Design the neck that is welded into a tank wall and carries an oval, inward-opening door. Datum: centre of its base, on the wall, heights measured outward.

- Tank seat: oval, 580 x 480 mm outside.
- Outer face: flat, at 133 mm. Two clamp feet, 30 mm across, stand on it at 195 mm either side of centre on the short axis, with 3.6 kN each.
- Cover: pulled outward from inside. Its seal bead is 16 mm wide on an oval of 468 x 368 mm and needs a flat seat. Its step measures 434 x 334 mm where it enters the opening and wants about 3 mm of play all round.
- Two hinge lugs are welded to the outer face at one end, 234 mm from centre along the long axis and 54 mm either side of it.

Pressure is 3 bar, which presses the cover on its seat with 41 kN, taken over the bead's oval. The inside touches food and is washed at up to 50 °C. Mass at most 12 kg. We need 2,000 a year.

One drawn shell does the whole job, with no seam on the wetted side. It is 304 sheet, deep drawn in two strokes; 2,000 a year carries the dies.

The wall leans in from 580 x 480 to 534 x 434 mm, about 10 degrees, which lets the shell leave its die. The top edge has an 8 mm outside radius. This leaves a flat of about 520 x 420 mm, and the feet, which reach 210 mm from centre, just stand on it.

The opening is 440 x 340 mm: 3 mm all round the cover's step. It is pierced after drawing, so that drawing cannot pull it out of shape. The bead's inner edge, at 452 x 352 mm, lands 6 mm clear of it.

Sheet of 4.76 mm gives about 10.3 kg; 6 mm would pass 12. At 3 bar I estimate 215 MPa locally against a yield of 230 at room temperature, but only about 190 at 50 °C: under pressure while hot, the corner yields at its surface. A plate in bending gives way through its thickness only at 1.5 times yield, 285 MPa, so it should hold, but a water test at 50 °C must prove that it keeps its shape. The base edge stays plain for welding.

CAD program (CadQuery, mm):

```python
"""Collar."""

from math import atan, cos, tan
import cadquery as cq

PLATE = 4.76
OPENING = (440, 340)
COLLAR_BASE = (580, 480)  # plain edge, welded into the tank wall
COLLAR_TOP, COLLAR_H, COLLAR_R = (534, 434), 133, 8


def radii(size, less=0):
    return size[0] / 2 - less, size[1] / 2 - less


def collar_form(inset=0):
    """All that lies inside the collar's outer skin, or inside a skin so much further in."""
    lean = atan((COLLAR_BASE[0] - COLLAR_TOP[0]) / 2 / COLLAR_H)
    return (
        cq.Workplane("XY")
        .ellipse(*radii(COLLAR_BASE, inset / cos(lean)))
        .workplane(offset=COLLAR_H - inset)
        .ellipse(*radii(COLLAR_TOP, inset / cos(lean) - inset * tan(lean)))
        .loft()
        .edges(">Z")
        .fillet(COLLAR_R - inset)
    )


opening = (
    cq.Workplane("XY", origin=(0, 0, COLLAR_H))
    .ellipse(*radii(OPENING))
    .extrude(-PLATE)
)

result = collar_form().cut(collar_form(PLATE)).cut(opening)
```
